The rear cover of a servo motor closes the encoder against water jets and carries its connector. Stations run back from the bracket's rear face; x is to the right seen from behind and y is up, both from the axis.

- Bracket: pilot 50.5 mm, 2 high, with a 1 mm O-ring round its foot; a 49.4 deck up to 7.
- Fixing: M3 threads at x -15.5, y 26.5, repeated each quarter turn. Screw heads 5.6 × 2.4 stand at x +15.5, y 26.5, likewise.
- Inside: a bonded steel cup, 49.4 across, from 15 to 23.
- Connector: base 22.4 along by 25 across, seat at y 30.5, centred at 11.2 and x 8.6. Its gasket runs 16.3 by 21.1, centred 1.2 further back. Two 2 mm thread-forming screws at (3.8, -6.4) and (-3.8, 6.4) from its centre reach 5.2 deep. Six wires pass below.

Stay within 60 square, but for the connector's seat, and 38 long, with the corners open for the keys of M5 screws on a 70 circle. About 90 °C; 60,000 a year.

One piece has to be a lid, a flange and a connector seat, so I mould it in flame-retardant PBT-GF30. It needs no machining or paint and holds its shape when warm.

The body is 54.7 mm across, 25 mm long and 2 mm thick. It can hardly be wider, because the screw heads on the bracket start 27.9 mm from the axis and the cover already reaches 27.35 mm. Its 50.7 mm bore centres on the pilot with just under 0.1 mm a side. The O-ring lies in a seat 0.8 mm deep, a 20% squeeze; only about 0.75 mm of wall stands outside it there.

Four ears 4 mm thick take the cover screws, and the flange is cut back past the neighbouring heads. One head lies under the connector's saddle, in a notch 3 mm deep.

The saddle is hollow for the wires, with two bosses that have 1.7 mm pilot holes. The front one is 7 mm deep; the rear one comes out in the bore after about 5.5 mm, which still takes the screw's 5.2 mm. A mould slide forms that hollow from above; the rest draws along the axis.

The model, in build123d:

```python
"""Encoder cover. Z runs back along the axis; the bracket's rear face, station 0, is at Z = 62."""

import functools
import math
from build123d import *

BACK = 62
EAR_BACK = 66
LENGTH = 87
SIZE = 60
FLAT, RELIEF_R, FLAT_EDGE_R = 39.4, 5.2, 0.8
SCREW_OUT, SCREW_ASIDE = 26.5, 15.5
M3_CLEAR = 3.4
GROOVE_WIDTH = 1.35
DECK_PILOT_D = 50.5
PLAY = 0.2
COVER_D, COVER_EDGE_R, COVER_SIZE = 54.7, 1.5, 59.4
PLASTIC_DRAFT, SLIGHT_DRAFT = 1, 0.6
COVER_WALL, COVER_BORE, COVER_SEAT = 2, DECK_PILOT_D + PLAY, 0.8
EAR_FROM, EAR_SLOPE = 9, 5
HEAD_ROOM_D, HEAD_ROOM_DEPTH = 6.6, 3
SADDLE_WALL, SADDLE_BOSS_D, SADDLE_PILOT, SADDLE_PILOT_DEPTH = 2.5, 4.6, 1.7, 7
SOCKET_TOP, SOCKET_T = 33.5, 3
SOCKET_SEAT = SOCKET_TOP - SOCKET_T
SIGNAL_AT, SIGNAL_ASIDE = 73.2, 8.6
SIGNAL_PLATE = (22.4, 25)
SIGNAL_FIX = (3.8, 6.4)
UP = (Align.CENTER, Align.CENTER, Align.MIN)
DOWN = (Align.CENTER, Align.CENTER, Align.MAX)


def turned(point, degrees):
    c, s = math.cos(math.radians(degrees)), math.sin(math.radians(degrees))
    return point[0] * c - point[1] * s, point[0] * s + point[1] * c


def diagonal(fix, hand):
    return [(fix[0], hand * fix[1]), (-fix[0], -hand * fix[1])]


TIE_HOLES = [turned((SCREW_ASIDE, SCREW_OUT), a) for a in range(0, 360, 90)]
COVER_HOLES = [turned((-SCREW_ASIDE, SCREW_OUT), a) for a in range(0, 360, 90)]
SIGNAL_SCREWS = diagonal(SIGNAL_FIX, -1)
SIGNAL_PLANE = Plane(origin=(SIGNAL_ASIDE, SOCKET_SEAT, SIGNAL_AT), x_dir=(0, 0, 1), z_dir=(0, 1, 0))


def drafted(sketch, start, end, angle, plane=Plane.XY, nose=0):
    """A sketch extruded from start to end; it narrows by the angle, or widens if that is negative. nose rounds its end."""
    way = 1 if end > start else -1
    with BuildPart() as prism:
        extrude(plane.offset(start) * sketch, amount=abs(end - start), dir=plane.z_dir * way)
        sides = [f for f in prism.faces() if abs(f.normal_at().dot(plane.z_dir)) < 0.5]
        draft(sides, Plane(origin=plane.offset(start).origin, z_dir=plane.z_dir * way), angle)
        if nose:
            fillet(prism.faces().sort_by(Axis(plane.origin, plane.z_dir * way))[-1].edges(), nose)
    return prism.part


def pad(size, radius, at=(0, 0), grow=0):
    with BuildSketch() as outline:
        with Locations(at):
            RectangleRounded(size[0] + 2 * grow, size[1] + 2 * grow, radius + grow)
    return outline.sketch


def discs(diameter, places=((0, 0),)):
    with BuildSketch() as outline:
        with Locations(*places):
            Circle(diameter / 2)
    return outline.sketch


def body_section(size=SIZE):
    with BuildSketch() as section:
        Rectangle(size, size)
        with GridLocations(FLAT + size / 2, FLAT + size / 2, 2, 2):
            RectangleRounded(size / 2, size / 2, RELIEF_R, mode=Mode.SUBTRACT)
        fillet([v for v in section.vertices() if max(abs(v.X), abs(v.Y)) > size / 2 - 0.01], FLAT_EDGE_R)
    return section.sketch


@functools.cache
def cover_room():
    with BuildPart() as room:
        add(drafted(discs(COVER_BORE), BACK, LENGTH - COVER_WALL, PLASTIC_DRAFT))
        fillet(room.faces().sort_by(Axis.Z)[-1].edges(), 1)
        with Locations((0, 0, BACK)):  # seat of the O-ring
            Cylinder(DECK_PILOT_D / 2 + GROOVE_WIDTH, COVER_SEAT, align=UP)
    return room.part


@functools.cache
def head_room():
    """Room under the saddle for the head of the upper tie screw, open toward the flat."""
    with BuildSketch() as notch:
        with Locations(TIE_HOLES[0]):
            Circle(HEAD_ROOM_D / 2)
            with Locations((-HEAD_ROOM_D / 2, 0)):
                Rectangle(10, 6, align=(Align.MIN, Align.MIN))
            with Locations((0, -HEAD_ROOM_D / 2)):
                Rectangle(10 - HEAD_ROOM_D / 2, HEAD_ROOM_D / 2, align=(Align.MIN, Align.MIN))
    return drafted(notch.sketch, BACK, BACK + HEAD_ROOM_DEPTH, PLASTIC_DRAFT)


@functools.cache
def saddle_well():
    """The hollow of the saddle under the encoder socket, with the pilot holes in its two bosses."""
    front, rear = BACK + HEAD_ROOM_DEPTH + SADDLE_WALL - SIGNAL_AT, SIGNAL_PLATE[0] / 2 - SADDLE_WALL
    with BuildSketch() as hollow:
        add(pad((rear - front, SIGNAL_PLATE[1] - 2 * SADDLE_WALL - 0.6), 1.5, ((rear + front) / 2, 0)))
        for x, y in SIGNAL_SCREWS:
            with Locations((x, y + math.copysign(3, y))):
                SlotCenterToCenter(6, SADDLE_BOSS_D, rotation=90, mode=Mode.SUBTRACT)
    with BuildPart() as well:
        add(drafted(hollow.sketch, 0, -15, PLASTIC_DRAFT, SIGNAL_PLANE))
        with Locations(SIGNAL_PLANE), Locations(*SIGNAL_SCREWS):
            Cylinder(SADDLE_PILOT / 2, SADDLE_PILOT_DEPTH, align=DOWN)
    return well.part


with BuildPart() as saddle:
    with Locations((SIGNAL_ASIDE, SOCKET_SEAT, BACK)):
        Box(SIGNAL_PLATE[1], 16, SIGNAL_AT + SIGNAL_PLATE[0] / 2 - BACK, align=(Align.CENTER, Align.MAX, Align.MIN))
    draft(saddle.faces().filter_by(Axis.X), Plane.XY.offset(BACK), SLIGHT_DRAFT)
with BuildSketch() as waist:  # between an ear and the next relief the flange is cut back, past the tie screw's head
    floor = SCREW_OUT - HEAD_ROOM_D / 2
    Polygon((-EAR_FROM, SIZE / 2), (EAR_SLOPE - EAR_FROM, floor), (SCREW_OUT - 1, floor), (SCREW_OUT - 1, SIZE / 2), align=None)
with BuildPart() as flange:
    add(drafted(body_section(COVER_SIZE), BACK, EAR_BACK, PLASTIC_DRAFT))
    with PolarLocations(0, 3, 90, 270):
        add(drafted(waist.sketch, BACK, EAR_BACK, -PLASTIC_DRAFT), mode=Mode.SUBTRACT)
with BuildPart() as cover:
    add(drafted(discs(COVER_D), BACK, LENGTH, PLASTIC_DRAFT))
    fillet(cover.faces().sort_by(Axis.Z)[-1].edges(), COVER_EDGE_R)
    add([flange.part, saddle.part])
    add([cover_room(), head_room(), saddle_well()], mode=Mode.SUBTRACT)
    with Locations(*COVER_HOLES):
        add(drafted(discs(M3_CLEAR), BACK, EAR_BACK, -PLASTIC_DRAFT), mode=Mode.SUBTRACT)

result = cover.part
```
